A field robot's satellite receiver and radio need a shared box on its rear frame. Heights are from the lower rail's axis, x from the robot's centre line.

- Two horizontal rails with flush front faces and an 8 mm slot along each take M6 screws anywhere along heights 0 and 85 mm.
- A round antenna socket, 60 mm in diameter, stands on the upper rail from height 105 mm, at x = 176. It sticks out 10 mm in front of the rails' face.
- Contents: two units of 64 x 90 x 26 mm, each with two M4 threads 70 mm apart in its base, and a flat aerial, 20 x 100 mm, upright behind the front.
- Leads enter from below, through 20 mm grommets for 3 mm walls.
- A flat cover closes the front and comes off for service.
- Depth: up to 60 mm, to leave air for a fan intake.
- Rain from above. Five a year.

At five a year a large, shallow box with bosses is a printing job. Nylon powder needs no supports, and PA12 is tough enough for screws.

The box is 216 x 296 mm and 42 mm deep, with 3 mm walls that suit the grommets. The two units stand side by side at the bottom, right above their lead holes. The space over them takes the upright aerial.

The top right corner would run into the antenna socket, which stands 10 mm proud of the rails. I cut that corner off, 72 mm across and 68 mm down.

Four 6.6 mm holes in the back meet the two rail slots, and four 4.5 mm holes take the units' screws from behind.

Six 12 mm bosses rise to the rim, with 2.3 mm pilot holes for the cover's self-tapping screws. The only openings for leads are underneath, out of the rain.

The part in OpenSCAD (millimetres):

```openscad
// Case. Holds the satellite receiver and the radio; its back lies on z = 0, and y is up.
// The origin is the middle of the back, at the robot's x = 62 and 20 mm below the lower rail's axis.
// REAR_TOP, REAR_BAR_Z and CASE_Z are heights above the ground.

$fn = 96;
eps = 0.01;

RAIL = 40;  // slotted rail, 40 series, slot 8
CLEAR_4 = 4.5;  // clearance holes, ISO 273
CLEAR_6 = 6.6;
PILOT_HOLE = 2.3;
REAR_TOP = 785;
REAR_BAR_Z = [680, REAR_TOP - RAIL / 2];
CASE_Z = 660;
CASE_SIZE = [216, 296, 42];
CASE_CORNER = [72, 68];
CASE_WALL = 3;
CASE_R = 10;
CASE_MOUNTS = [for (x = [-72, 28], z = REAR_BAR_Z) [x, z - CASE_Z]];
CASE_SCREWS = [[-100, -140], [100, -140], [-100, 140], [32, 140], [100, 76], [-100, 0]];
CASE_UNITS = [[-50, -65], [50, -65]];
CASE_UNIT_FIX = 70;
CASE_PORT = 20;  // underneath, out of the rain
CASE_PORT_Z = 20;

CASE_UNIT_SCREWS = [for (at = CASE_UNITS, s = [-1, 1]) at + [0, s * CASE_UNIT_FIX / 2]];

depth = CASE_SIZE[2];

// Round bosses that rise from the back at the places.
module boss(d, height, places) {
    for (p = places)
        translate(p) cylinder(d = d, h = height);
}

// Holes through the back at the places.
module drill(d, places) {
    for (p = places)
        translate([p[0], p[1], -eps]) cylinder(d = d, h = CASE_WALL + 2 * eps);
}

// A rectangle with its top right corner cut off.
module case_outline(inset = 0) {
    x = CASE_SIZE[0] / 2;
    y = CASE_SIZE[1] / 2;
    offset(r = CASE_R - inset)
        offset(delta = -CASE_R)
            polygon([
                [-x, -y],
                [x, -y],
                [x, y - CASE_CORNER[1]],
                [x - CASE_CORNER[0], y],
                [-x, y]
            ]);
}

difference() {
    union() {
        difference() {
            linear_extrude(depth) case_outline();
            translate([0, 0, CASE_WALL])
                linear_extrude(depth) case_outline(CASE_WALL);
        }
        boss(12, depth, CASE_SCREWS);
    }

    for (p = CASE_SCREWS)
        translate([p[0], p[1], depth - 12])
            cylinder(d = PILOT_HOLE, h = 12 + eps);

    drill(CLEAR_6, CASE_MOUNTS);
    drill(CLEAR_4, CASE_UNIT_SCREWS);

    for (p = CASE_UNITS)
        translate([p[0], -CASE_SIZE[1] / 2 - eps, CASE_PORT_Z])
            rotate([-90, 0, 0])
                cylinder(d = CASE_PORT, h = CASE_WALL + 2 * eps);
}
```
